Each side of the drone stands on two parallel carbon struts, 20 mm outside with a 1.5 mm wall, 84 mm apart. They need tying together at two heights, and at the lower one the spray tank hangs from the tie. Please design it as a clamp in two parts, front and back the same if you can.

Datum: midway between the struts, in the plane of their axes. At each height the struts have 4.1 mm holes in their inner and outer faces. The tank's two M4 screws pass through at ±65 mm, and spacers with 19.5 mm feet bear there. Allow 150 N along the struts at each screw, from a hard landing on one side. The tank's wall is some 35 mm away at the lower tie. The struts lean 17° toward the tank as they rise, and at the upper tie, beside the front strut, the tank's shoulder comes within 13.4 mm of the plane of their axes. Spray, mud, 40 °C. Four ties per machine make 24,000 halves a year.

Friction on a smooth tube is a poor way to hang a tank, so each collar has a 4 mm peg that enters the strut's hole. Two halves on two struts give four pegs for 300 N, which is 75 N or 6 MPa each.

The half is moulded in PA6-GF30 as a shallow channel, 152 x 18 mm, with collars 26 mm long. It parts on the face where the halves meet, so it needs no slides.

Collars and channel stop 0.4 mm short of the middle plane. The screws at ±24 mm can therefore pull the collars tight on the tubes. The bosses at ±65 mm do reach the plane and meet, so the tank's screws clamp solid plastic and don't bend the brace.

Every boss ends in a hexagon pocket that holds an M4 nut or takes a cap screw's head. That is what lets one moulding serve as front and back.

The upper tie needs a lower place on the struts than the brief gives it. The collars stand 12.8 mm out from the plane, which at the brief's height would leave 0.6 mm to the tank's shoulder. A blow-moulded tank varies by more than that, so a collar could rub on it and wear it through. The struts' designer is therefore asked to drill the upper tie's holes 15 mm lower in all four struts. There the collar clears the tank by 3.7 mm, and the same half fits both ties.

The part in CadQuery (millimetres):

```python
"""Brace half. Two of these clamp a pair of struts; its x runs from strut to strut, and its y along them."""

import math
import cadquery as cq

DRAFT = 1
LEAD_IN = 0.5
M4_CLEAR = 4.5
NUTS = {3: (5.5, 2.4, 4), 4: (7, 3.2, 5)}  # ISO 10511: across flats, steel, overall
NUT_BOSS_D = {3: 9.4, 4: 11.6}
NUT_PLAY = 0.2
NUT_SUNK = 2.5
LEG_D, LEG_WALL = 20, 1.5
STRUT_Y = 42
TEE_WALL = 2.8
BRACE_L = 152
BRACE_W = 18
BRACE_COLLAR = 26
BRACE_GAP = 0.4
BRACE_BOSS_H = 6.5
BRACE_SCREWS = (24, 65)
BRACE_SLOT, BRACE_SLOT_PITCH = (4, 8), 14
BRACE_PEG_D = 4  # carries the tank's weight into the strut


def slope(angle):
    return math.tan(math.radians(angle))


def centred(w, h, r, inset=0):
    """A rounded rectangle, drawn smaller all round by inset."""
    return cq.Sketch().rect(w - 2 * inset, h - 2 * inset).vertices().fillet(r - inset)


def drafted(w, h, r, z0, z1, inset=0):
    """The rounded rectangle at z0, drawn to z1 with draft."""
    end = centred(w, h, r, inset + abs(z1 - z0) * slope(DRAFT))
    return (
        cq.Workplane("XY", origin=(0, 0, z0))
        .placeSketch(centred(w, h, r, inset), end.moved(cq.Location((0, 0, z1 - z0))))
        .loft(ruled=True)
    )


def boss(d, z0, z1):
    """A round boss, d across at z0, with draft toward z1."""
    height = abs(z1 - z0)
    direction = cq.Vector(0, 0, math.copysign(1, z1 - z0))
    return cq.Workplane(obj=cq.Solid.makeCone(d / 2, d / 2 - height * slope(DRAFT), height, cq.Vector(0, 0, z0), direction))


def nut_pocket(d, seat, mouth, play=NUT_PLAY):
    """A pocket that keeps a nut from turning, and also takes a cap screw's head."""
    flats = NUTS[d][0] + play
    height = mouth - seat
    return (
        cq.Workplane("XY", origin=(0, 0, seat))
        .polygon(6, 2 * flats / math.sqrt(3))
        .workplane(offset=height)
        .polygon(6, 2 * (flats + 2 * height * slope(DRAFT)) / math.sqrt(3))
        .loft(ruled=True)
    )


def placed(feature, points):
    """Copies of the feature at the points."""
    shape = feature.val()
    return cq.Workplane("XY").pushPoints(points).eachpoint(lambda loc: shape.moved(loc))


LEG_R = LEG_D / 2

holes = [(side * x, 0) for x in BRACE_SCREWS for side in (-1, 1)]
outer_holes = [(side * BRACE_SCREWS[1], 0) for side in (-1, 1)]
slots = [(side * BRACE_SLOT_PITCH / 2, 0) for side in (-1, 1)]
collars = [(side * STRUT_Y, 0) for side in (-1, 1)]

# collar round a leg tube, with sloped ends
collar = (
    cq.Workplane("XY")
    .polyline([
        (0, -BRACE_COLLAR / 2),
        (LEG_R, -BRACE_COLLAR / 2),
        (LEG_R + TEE_WALL, -BRACE_COLLAR / 2 + LEAD_IN),
        (LEG_R + TEE_WALL, BRACE_COLLAR / 2 - LEAD_IN),
        (LEG_R, BRACE_COLLAR / 2),
        (0, BRACE_COLLAR / 2),
    ])
    .close()
    .revolve(360, (0, 0, 0), (0, 1, 0))
    .intersect(
        cq.Workplane("XY", origin=(0, 0, BRACE_GAP))
        .box(2 * LEG_D, 2 * LEG_D, LEG_D, centered=(True, True, False))
    )
)

channel = drafted(BRACE_L, BRACE_W, 6, BRACE_GAP, BRACE_BOSS_H).cut(
    drafted(BRACE_L, BRACE_W, 6, BRACE_BOSS_H, BRACE_GAP + TEE_WALL, inset=TEE_WALL + 1)
)

brace = (
    channel
    .union(placed(collar, collars))
    # the outer bosses meet, and the inner screws draw the collars shut
    .union(placed(boss(NUT_BOSS_D[4], BRACE_GAP, 0), outer_holes))
    .union(placed(boss(NUT_BOSS_D[4], BRACE_GAP, BRACE_BOSS_H), holes))
    .cut(cq.Workplane("XY").pushPoints(holes).circle(M4_CLEAR / 2).extrude(BRACE_BOSS_H))
    .cut(placed(nut_pocket(4, BRACE_BOSS_H - NUT_SUNK, BRACE_BOSS_H), holes))
    .cut(placed(drafted(*BRACE_SLOT, 1.5, BRACE_BOSS_H, 0), slots))
    .cut(cq.Workplane("XZ").pushPoints(collars).circle(LEG_R).extrude(BRACE_COLLAR, both=True))
    .union(placed(boss(BRACE_PEG_D, LEG_R + 0.5, LEG_R - LEG_WALL - 0.7), collars))
)

result = brace
```
